The mower's camera looks out through a flat glass set back in its case. We need the piece that carries this glass and lines the recess in front of it.

Datum: the lens axis and the glass's front face, x forward. The glass is 58 mm wide, 20 mm high and 1.5 mm thick, centred on the axis. The lens ends 2.5 mm behind the datum and sees 140 degrees across. The case's curved front wall has its inner face 8.5 mm ahead at the middle and 6.6 mm ahead at the lower corners of its opening. On this face the opening is 73 mm wide at the bottom and 55 mm at the top, and runs from 14 mm below the axis to 11.5 mm above. The case is ASA.

Rain must not get in past the glass or the wall. There is sun, but no load. 40,000 a year.

The wide view sets the shape. At the sides of the opening the case's wall is 9.9 mm ahead of the lens, and a ray at 70 degrees is 27 mm off the axis. The piece is therefore a steep funnel, which is about 32 mm from the axis there at lens height and stays out of the picture.

At the back its opening is 50 mm wide at the bottom, 38 mm at the top and 16 mm high. The glass covers it and the end of the wall round it, which is the land for the adhesive: 1.9 mm wide below, 1.7 mm above and about 3 mm at the sides.

At the front the funnel meets the edge of the case's opening, and its end follows the curved inner face of the wall, so it can be bonded all round. ASA matches the case in colour, and bonds and ages like it.

The wall is about 1.5 mm thick above and below, and 1.8 mm at the sides. All sides flare forward, so the mould opens that way without slides.

The model, in CadQuery:

```python
"""Camera bezel. x points forward and z up; the glass's front face lies at x = 34, and the lens axis at y = 0, z = 238."""

import math
import cadquery as cq

CAMERA_PLAN = [(45, 0), (43.5, 36), (34, 64), (12, 76), (-14, 74), (-33, 58), (-45, 32), (-51, 0)]
CAMERA_WALL = 2.5
PANE_X = 34


def loop(points, z, like):
    """A smooth closed outline through the left half's points and their mirror images."""
    whole = lambda half: [*half[::-1], *((x, -y) for x, y in half[1:-1])]
    row = whole(like)
    steps = [math.dist(a, b) / 100 for a, b in zip(row, row[1:] + row[:1])]
    edge = cq.Edge.makeSpline(
        [cq.Vector(x, y, z) for x, y in whole(points)],
        periodic=True,
        parameters=[sum(steps[:k]) for k in range(len(steps) + 1)],
    )
    return cq.Wire.assembleEdges([edge])


def inset(points, by):
    """The left half of an outline, from nose to tail, moved inward."""
    row = [cq.Vector(x, y) for x, y in [(points[1][0], -points[1][1]), *points, (points[-2][0], -points[-2][1])]]
    ways = [((b - a).normalized() + (c - b).normalized()).normalized() for a, b, c in zip(row, row[1:], row[2:])]
    return [(p.x - by * t.y, p.y + by * t.x) for p, t in zip(row[1:], ways)]


def drum(points, levels):
    """A solid through an outline at several (height, inset) levels."""
    return cq.Workplane(obj=cq.Solid.makeLoft([loop(inset(points, by), z, points) for z, by in levels], True))


def camera_body(wall):
    """The lower part of the camera's case as a solid, moved inward by wall; it is widest at the top."""
    return drum(CAMERA_PLAN, [(200, wall + 0.7), (262 + wall, wall - 0.4)])


def camera_funnel(wall=0, back=PANE_X):
    """The trapezoid funnel in front of the lens."""
    rings = []
    for x in (back, 48):
        k = (x - PANE_X) / 11
        low, high = 230 - 8 * k - 1.25 * wall, 246 + 4.5 * k + 1.1 * wall
        wide, narrow = 25 + 19 * k + 2.2 * wall, 19 + 12 * k + 2 * wall
        corners = [(x, -wide, low), (x, wide, low), (x, narrow, high), (x, -narrow, high)]
        face = cq.Face.makeFromWires(cq.Wire.makePolygon([cq.Vector(*p) for p in corners], close=True))
        rings.append(face.fillet2D(3 + 2 * k + wall, face.Vertices()).outerWire())
    return cq.Workplane(obj=cq.Solid.makeLoft(rings, True))


def make_camera_bezel():
    return (
        camera_funnel(1.5, PANE_X + 0.01)
        .intersect(camera_body(CAMERA_WALL))
        .cut(camera_funnel(0, PANE_X - 1))
    )


result = make_camera_bezel()
```
